- This bell crank turns a piston rod's upright stroke of 5.66 mm into 3.06 mm of jaw travel across it.
- Datum: pivot centre, on a hardened pin of 2.01 mm.
- Rod side: a ring groove 3 mm wide in a head of 7.8 mm, with a core of 2.4 mm. The rod's axis is 10.2 mm to one side. The groove's middle moves from 2.8 mm above the pivot to 2.9 mm below.
- Jaw side: an upright slot 3 mm wide, from 3.1 to 5.7 mm above the pivot, moving 1.5 mm to each side. The jaw's flat sole lies 3.1 mm above the pivot. With the jaws open it ends 4 mm from the pivot toward the rod, in a bevel of 1.2 mm at 45° that lets the rod arm pass.
- Housing slot: 3.3 mm wide, floor 2.6 mm below the pivot, deeper under the rod side. Its mouth is 4.75 mm outward of the pivot.
- Load: 60 N from the rod, 111 N to the jaw, for ten million greased cycles.
- Before its pin is in, a fitter must hold it by hand from the outer end, in the jaws-open position.
- 20,000 a year.

The strokes set a ratio of 1.85, and the rod's core limits how far in the arm may reach. Arms of 7.4 and 4 mm give that ratio and leave 0.1 mm at the core. Both end in round lobes of 2.98 mm, so they roll and slide in the 3 mm slots with 0.02 mm of play.

It is a flat shape of one thickness, which suits pressing and sintering in steel. The bore is reamed to 2.03 mm, then the lever is hardened and soaked in oil, and needs no bush. It is 3 mm thick. The arms taper from 3.6 to 1.5 mm, and at the edge of the 5 mm hub the rod arm sees 60 × 4.9 / (3 × 2.9²/6) = 70 MPa.

For the fitter there is a short tail, level when the jaws are open. It is set 0.5 mm below the pivot's centre; on centre, its corner would strike the jaw's sole when the jaws shut. Fingers cannot hold it once the lever is at its pin's place: it is 4 mm long from the pivot, and so ends 0.75 mm inside the slot's mouth. A tail long enough for fingers would strike the sole too. So the fitter holds it with tweezers, which grip it above and below. Their tips are at most 1 mm thick and 3 mm wide: the slot is 3.3 mm wide, and the 1.3 mm of room under the tail leaves 0.3 mm to open them.

The part in build123d (millimetres):

```python
"""Lever."""

from math import asin, degrees
from build123d import *

EDGE = 0.3  # edge radii and lead-ins
JAW_STROKE = 3
PIVOT_D = 2
PIN_D = PIVOT_D + 0.01  # m6 at its upper limit: pressed into both walls
PIN_PLAY, LOBE_PLAY = 0.02, 0.02
LEVER_BORE = PIN_D + PIN_PLAY
ROD_ARM, JAW_ARM = 7.4, 4
LEVER_T, HUB_D = 3, 5
LOBE_SLOT = 3
ARM_ROOT_W, ARM_TIP_W, ARM_FILLET = 3.6, 1.5, 0.6
TAIL_L, TAIL_H, TAIL_DROP = 4, 1.6, 0.5
OPEN_SWING = degrees(asin(JAW_STROKE / 2 / JAW_ARM))


def lever_outline():
    """At mid stroke: the rod arm points to -X and the jaw arm up."""
    with BuildSketch(Plane.XZ) as section:
        Circle(HUB_D / 2)
        for length, angle in ((JAW_ARM, 90), (ROD_ARM, 180)):
            with PolarLocations(0, 1, start_angle=angle):
                Polygon((0, -ARM_ROOT_W / 2), (length, -ARM_TIP_W / 2), (length, ARM_TIP_W / 2), (0, ARM_ROOT_W / 2), align=None)
            with PolarLocations(length, 1, start_angle=angle):
                Circle((LOBE_SLOT - LOBE_PLAY) / 2)
        corners = [v for edge in section.edges().filter_by(GeomType.LINE) for v in edge.vertices()]
        fillet(corners, ARM_FILLET)

        # The tail lies level when the jaws are open: tweezers hold the lever by it until its pin is in
        with PolarLocations(0, 1, start_angle=OPEN_SWING), Locations((0, -TAIL_DROP)):
            Rectangle(TAIL_L, TAIL_H, align=(Align.MIN, Align.CENTER))
        fillet(section.vertices().sort_by(Axis.X)[-4:], EDGE)
    return section.sketch


with BuildPart() as lever:
    extrude(lever_outline(), LEVER_T / 2, both=True)
    with Locations(Plane.XZ):
        Cylinder(LEVER_BORE / 2, LEVER_T, mode=Mode.SUBTRACT)
    chamfer(lever.edges().filter_by(GeomType.CIRCLE).filter_by(lambda edge: edge.is_closed), EDGE)

result = lever.part
```
